- Carries a junction box out over the left edge of a robot track's carriage, so that two plugs can hang beneath it.
- Datum: carriage edge (x, outward) and the box's middle (y, toward the rear). It lies on the carriage's top face.
- Box: 150 x 130 mm, 0.75 kg, middle at x = 45; held by two M5 screws at y = ±75.
- Sockets through its floor, 24 mm long: M23 at x = 95, y = -5; M12 at x = 70, y = -45. The plugs need their last 10 mm.
- Carriage threads: M10 at x = -90, y = -45 and 55.
- Room: x = -120 to 270.
- Worst load: a fitter leaning on the outer edge, 1 kN.
- 60 a year.

A plain cantilever plate does this: S235, 295 x 180 x 10 mm, laser cut with 15 mm corners. It lies 115 mm on the carriage and reaches 180 mm out.

The fitter sets the thickness. His 1 kN at the outer edge gives 180 Nm at the carriage's edge, or 60 MPa in 10 mm plate. The two M10 screws, 90 mm in from that edge, share about 2 kN.

Ten millimetres also suits the rest. The M5 box screws get a full thread, and 14 mm of each socket stands out below for its plug. The socket holes, 25 and 14 mm, leave 1 mm all round. A further 24 mm hole lies near the outer edge.

CAD program (FreeCAD, mm):

```python
"""Shelf.

The solid's x runs inward from the plate's outer edge, so the carriage's edge lies at x = 180; y = 0 is the box's middle, and z = 0 the underside.
The constants are places on the track, where the carriage's edge lies at x = -330 and the box's middle at y = 3775.
"""

import FreeCAD as App
import Part
from FreeCAD import Vector


def about(origin, points):
    return [(x - origin[0], y - origin[1]) for x, y in points]


def grid(xs, ys):
    return [(x, y) for x in xs for y in ys]


def pair(half, middle=0):
    return (middle - half, middle + half)


shelf_x0, shelf_x1, shelf_y, shelf_len, shelf_t = -510, -215, 3775, 180, 10
shelf_bolt_at = grid((-240,), (3730, 3830))
shelf_eye, shelf_eye_d = (-480, 3740), 24
box_x = -375
box_lug = 75
box_sockets = [(23, -425, 3770), (12, -400, 3730)]  # thread and place of the two sockets that reach down through the shelf
shelf_holes = [(5, grid((box_x - shelf_x0,), pair(box_lug)))]  # diameter and places of the tapped holes


def drill(r, points):
    """Cylinders through the shelf's thickness."""
    return [Part.makeCylinder(r, shelf_t, Vector(x, y, 0)) for x, y in points]


origin = (shelf_x0, shelf_y)
shelf = Part.makeBox(shelf_x1 - shelf_x0, shelf_len, shelf_t, Vector(0, -shelf_len / 2, 0))
corners = [e for e in shelf.Edges if e.BoundBox.ZLength > shelf_t / 2]
shelf = shelf.makeFillet(15, corners)

holes = drill(5.5, about(origin, shelf_bolt_at))
holes += drill(shelf_eye_d / 2, about(origin, [shelf_eye]))
for d, *place in box_sockets:
    holes += drill(d / 2 + 1, about(origin, [place]))
for d, at in shelf_holes:
    holes += drill(d / 2, at)

result = shelf.cut(Part.makeCompound(holes))
Part.show(result)
```
